This part carries a robot's electronics above its battery and must come out backward through a hatch with 262 mm of clear width. Positions are (x, y) from the column's middle, with y to the rear.

- Four pillars with M5 threads at (±110, 128) and (±110, 250).
- Two column tubes, 19 mm square, at (±70, 88). Part of the electronics has to sit between them.
- Main board, 170 x 100 mm, centred at (0, 158): M3 screws at x 0 and ±79, 44 mm either side of its middle.
- Two driver boards, 46 x 70 mm, centred at (±27, 68): M3 screws 36 x 60 mm apart.
- Four modules on M4 screws: (-93, 236) and (-9, 236); (14, 236) and (88, 236); (-103, 159) and (-103, 213); (103, 154) and (103, 218).
- The battery's leads come up at (0, 262) through a grommet for a 22 mm hole.
- Boards must lift off from above. The load is under 2 kg.

The load is light, so the deck is a flat sheet of 5052-H32, 2.28 mm thick, laser-cut with no bends.

The column decides the outline. Behind the tubes the deck is 240 mm wide, which passes the hatch with 11 mm to spare on each side. From there a tongue 114 mm wide runs forward between the tubes, 3.5 mm clear of each, and carries the driver boards. A round tab at the back makes room for the grommet. The outer corners are rounded by 8 mm.

Nobody can hold a nut under the deck once it is in. All boards and modules therefore screw into clinched parts: fourteen 4.2 mm holes for M3 standoffs and eight 5.4 mm holes for M4 nuts. Clinching needs a close hole, so these are drilled in a jig after the laser. The pillars' holes are plain 5.5 mm clearance.

CAD program (CadQuery, mm):

```python
"""Deck. Its tongue slides in between the uprights; it is narrower than the hatch. The pack's leads pass through a grommet in its tab."""

import cadquery as cq

SIDES = (1, -1)  # the robot's left (+x) comes first
CLEAR = {3: 3.4, 4: 4.5, 5: 5.5, 6: 6.6}  # ISO 273 clearance holes
CLINCH = {4: (5.4, 7.9), 5: (6.4, 8.7)}  # self-clinching nuts: shank, body
STANDOFF_D = 4.2
GROMMET_HOLE = 22
DECK_T = 2.28
DECK_WING, DECK_TONGUE, DECK_R, DECK_TAB = (240, 104, 262), (114, 30), 8, 36
DECK_GROMMET = (0, DECK_WING[2])
PILLARS = [(s * 110, y) for y in (128, 250) for s in SIDES]
EAR_L = 14
CASES = {"Sonar unit": (70, 40, 18), "Voice module": (60, 45, 16), "Radio module": (40, 28, 12), "Fuse holder": (50, 24, 22)}
MODULES = {"Sonar unit": cq.Location((-51, 236, 0)), "Voice module": cq.Location((51, 236, 0)),
           "Radio module": cq.Location((-103, 186, 0), (0, 0, 1), 90), "Fuse holder": cq.Location((103, 186, 0), (0, 0, 1), 90)}
DECK_MODULES = ("Sonar unit", "Voice module", "Radio module", "Fuse holder")
MAIN_HOLES = [(x, y) for x in (-79, 0, 79) for y in (-44, 44)]
DRIVER_HOLES = [(x, y) for x in (-30, 30) for y in (-18, 18)]
MAIN_AT, DRIVERS_AT = cq.Location((0, 158, 0)), [cq.Location((s * 27, 68, 0), (0, 0, 1), s * 90) for s in SIDES]


def ears(name):
    """Where a module's two screws go."""
    return [MODULES[name] * cq.Location((s * (CASES[name][0] + EAR_L) / 2, 0, 0)) for s in SIDES]


def plan(places):
    return [at.toTuple()[0][:2] for at in places]


DECK_EARS = [at for name in DECK_MODULES for at in ears(name)]
DECK_STANDOFFS = plan([MAIN_AT * cq.Location((x, y, 0)) for x, y in MAIN_HOLES]
                      + [at * cq.Location((x, y, 0)) for at in DRIVERS_AT for x, y in DRIVER_HOLES])

(width, front, back), (tongue, tip) = DECK_WING, DECK_TONGUE
wing = (
    cq.Workplane("XY")
    .center(0, (front + back) / 2)
    .rect(width, back - front)
    .extrude(DECK_T)
    .edges("|Z")
    .fillet(DECK_R)
)
tongue_plate = (
    cq.Workplane("XY")
    .center(0, (front + tip) / 2)
    .rect(tongue, front - tip)
    .extrude(DECK_T)
    .edges("|Z and <Y")
    .fillet(DECK_R)
)
tab = cq.Workplane("XY").center(*DECK_GROMMET).circle(DECK_TAB / 2).extrude(DECK_T)
deck = wing.union(tongue_plate).union(tab)

for d, spots in ((CLEAR[5], PILLARS), (STANDOFF_D, DECK_STANDOFFS), (CLINCH[4][0], plan(DECK_EARS)), (GROMMET_HOLE, [DECK_GROMMET])):
    deck = deck.cut(cq.Workplane("XY").pushPoints(spots).circle(d / 2).extrude(DECK_T))

result = deck
```
